This part grips a glass jar's neck and carries the lid's hinge and the latch lever. Datum: jar axis and groove mid-height; x points to the latch, z up.

- **Groove:** root radius 44.55 mm, 2.45 mm wide at radius 45.7. The part must get past the rim above, radius 47.5.
- **Lever:** two 2.3 mm pins on a cross axis at x 55.0, z +1.7, reaching in to y ±2.5. Arms' inner faces at y ±10.3. It turns 175° and pulls up with 80 N shut, 300 N at the peak.
- **Lid hooks:** 2.3 mm wire at y ±11.2, 5.3 mm wide inside, turning about x -58.5, z +2.5. They pull up with 70 N and go on and off from the middle.
- **Tie:** a separate link, 29.2 x 3.7 mm inside, stands across x -50, centred at z +2.5, and holds the part closed.

It is often wet with detergent. We need 200,000 a year.

The band must open to pass the rim, then stay tight and springy, so it is one 2.3 mm stainless spring wire (301), bent on a CNC former. At the peak each eye takes 150 N about 10 mm outside the rim's shoulder: 150 x 10 / 1.19 = 1,260 MPa, which soft wire would not survive.

The ring runs at 45.7 mm radius, on the groove's root. Its ends leave as two legs, 13.5 mm off centre, that rise 2.5 mm and splay to 14.7 mm. The splay keeps the link from sliding off. They end in 6.5 mm pins turned inward, so the hooks go on from the middle.

The wire's middle forms two teardrop eyes at y ±8, 1.2 mm inside the lever's arms, joined by a cross bar. Their tops climb 6° outward, which seats the pins in the round. Eyes and pins are formed low, so that they pull when shut. The model shows the band as it sits on the shut jar, and wire bent to that shape would not pull: the former must bend the hinge pins 16° and the eyes 13° lower than drawn. It must also leave the ring 4° more open than drawn, so that the legs spring out in the link.

The model, in CadQuery:

```python
"""Neck band."""

from math import asin, atan2, cos, degrees, hypot, radians, sin, tan
import cadquery as cq

NECK_RING = 45.7
WIRE, CURL = 2.3, 3  # diameter; radius of the eyes' rounds
BEND = 3.5  # corners: one wire diameter inside, for spring wire
RUN = 5  # from the ring to the first corner of each leg
END_CHAMFER = 0.3
HINGE_X, HINGE_Y, HINGE_STEP_X, HINGE_RISE, HINGE_PIN = -58.5, 14.7, -49, 2.5, 6.5
EYE_X, EYE_Y, EYE_RISE = 54.5, 8, 1.2  # centre of each eye
EYE_TOP, EYE_DROP = 7.5, 8.5  # its top and its front, from corner to corner
EYE_SLOPE = 6  # degrees; its top climbs outward, which seats the lever's pin in the round
EYE_RUN = 9  # from the ring to the foot of each eye's riser, which so clears the rim
BAR_X, BAR_Y, BAR_RISE = 49, 5, 1  # cross bar between the eyes; it turns off inside their risers
KEEPER_Y = 13.5
ACROSS, UP = cq.Vector(0, 1, 0), cq.Vector(0, 0, 1)


def way(angle):
    """Unit vector in the XZ plane, so many degrees from +x toward +z."""
    return cq.Vector(cos(radians(angle)), 0, sin(radians(angle)))


def half_ring(radius, latch_y, hinge_y, latch_run=RUN):
    """One side of a band in its groove, and the two corners at which the wire leaves it."""
    start, end = (degrees(asin(y / hypot(radius, run)) + atan2(run, radius)) for y, run in ((latch_y, latch_run), (hinge_y, RUN)))
    angles = (start, (start + 180 - end) / 2, 180 - end)
    ring = cq.Edge.makeThreePointArc(*(cq.Vector(radius * cos(radians(a)), radius * sin(radians(a)), 0) for a in angles))
    return ring, ring.positionAt(0) - ring.tangentAt(0) * latch_run, ring.positionAt(1) + ring.tangentAt(1) * RUN


def fillet_polyline(points, radii):
    """Edges of a polyline in space, with a radius for each of its inner corners."""
    edges, at = [], points[0]
    for before, corner, after, radius in zip(points, points[1:], points[2:], radii):
        back, ahead = (before - corner).normalized(), (after - corner).normalized()
        half = back.getAngle(ahead) / 2
        start, end = (corner + leg * (radius / tan(half)) for leg in (back, ahead))
        middle = corner + (back + ahead).normalized() * (radius / sin(half) - radius)
        edges += [cq.Edge.makeLine(at, start), cq.Edge.makeThreePointArc(start, middle, end)]
        at = end
    return edges + [cq.Edge.makeLine(at, points[-1])]


def neck_band_path():
    """Half the band: from the middle of the bar, by the lever's eye and the ring, to the hinge pin."""
    pin = cq.Vector(HINGE_X, HINGE_Y, HINGE_RISE)
    eye = cq.Vector(EYE_X + CURL, EYE_Y, EYE_RISE + CURL * tan(radians(45 + EYE_SLOPE / 2)))
    bar = cq.Vector(BAR_X, BAR_Y, BAR_RISE)
    ring, latch, hinge = half_ring(NECK_RING, EYE_Y, KEEPER_Y, EYE_RUN)
    front = fillet_polyline(
        [bar - ACROSS * BAR_Y, bar, eye - UP * EYE_DROP, eye, eye - way(EYE_SLOPE) * EYE_TOP, latch, ring.positionAt(0)],
        [BEND, CURL, CURL, BEND, BEND],
    )
    back = fillet_polyline(
        [ring.positionAt(1), hinge, cq.Vector(HINGE_STEP_X, KEEPER_Y, HINGE_RISE), pin, pin - ACROSS * HINGE_PIN],
        [BEND, BEND, BEND],
    )
    return cq.Wire.assembleEdges(front + [ring] + back)


path = neck_band_path()
chamfered = True

wire = (
    cq.Workplane("ZX", origin=(BAR_X, 0, BAR_RISE))
    .circle(WIRE / 2)
    .sweep(path, transition="transformed")
)
if chamfered:
    wire = wire.faces("%PLANE").faces(">Y").edges().chamfer(END_CHAMFER)

result = wire.mirror("XZ", union=True)
```
